Two wheels of a child's skateboard turn on one fixed axle, and 200,000 of these are needed a year. All positions are distances from its middle, alike on both sides. A plastic arm, moulded round it, holds it still out to 31 mm, and it must neither turn nor slide there.

Bearings with bores of 7.992 to 8.000 mm sit at 32 to 39 and 49 to 56 mm and must slide on by hand. A washer follows to 57 mm, then an M8 lock nut from 57.2 to 66.4 mm, which the end should pass by no more than three threads. The worst load is 400 N on one wheel, centred at 44 mm. Paths are dusty and sometimes damp.

The greatest bending is where the arm lets go: 400 × (44 − 31) = 5,200 N·mm. A 7.9 mm rod has a section modulus of 48.4 mm³, so it sees 107 MPa, which low-carbon steel C10C carries.

The piece is cut from wire, its ends are reduced in one blow, and the threads are rolled; nothing is turned. Zinc plating guards against damp. The 7.9 mm lands leave room for the zinc under the smallest bearing bore. The bearings must pass the threads too, and at a full 8 mm these would stop a 7.992 mm bore. They are therefore rolled to 7.9 mm as well, and may measure at most 7.95 mm over the zinc, which the usual M8 tolerance 6g allows.

The length is 136 mm, so each end stands 1.6 mm past its nut, 1.3 threads. The M8 thread is 12 mm long and starts at 56 mm, behind a 7.1 mm neck. The outer bearing therefore overhangs the plain land by about 2 of its 7 mm, which I accept so that the nut has full thread. The middle, drawn plain, gets a rolled knurl 40 mm long to lock it in the arm.

The part in CadQuery (millimetres):

```python
"""Axle. M8 at both ends; the plain lands take bearings 608, and the middle, drawn plain, is knurled for the arm."""

import cadquery as cq

AXLE_L = 136
AXLE_D = 7.9
NECK_D = 7.1
THREAD_L = 12
TIP = 0.8
THREAD_D = 7.9  # M8 within 6g; once plated, the threads slip through bearings 608 too
M8_PITCH = 1.25

end, r = AXLE_L / 2, THREAD_D / 2
neck = end - THREAD_L - M8_PITCH
half = [(AXLE_D / 2, neck - TIP), (NECK_D / 2, neck), (NECK_D / 2, end - THREAD_L), (r, end - THREAD_L), (r, end - TIP), (r - TIP, end), (0, end)]

result = (
    cq.Workplane("XZ")
    .polyline([(x, -z) for x, z in half[::-1]] + half)
    .close()
    .revolve(360, (0, 0, 0), (0, 1, 0))
)
```
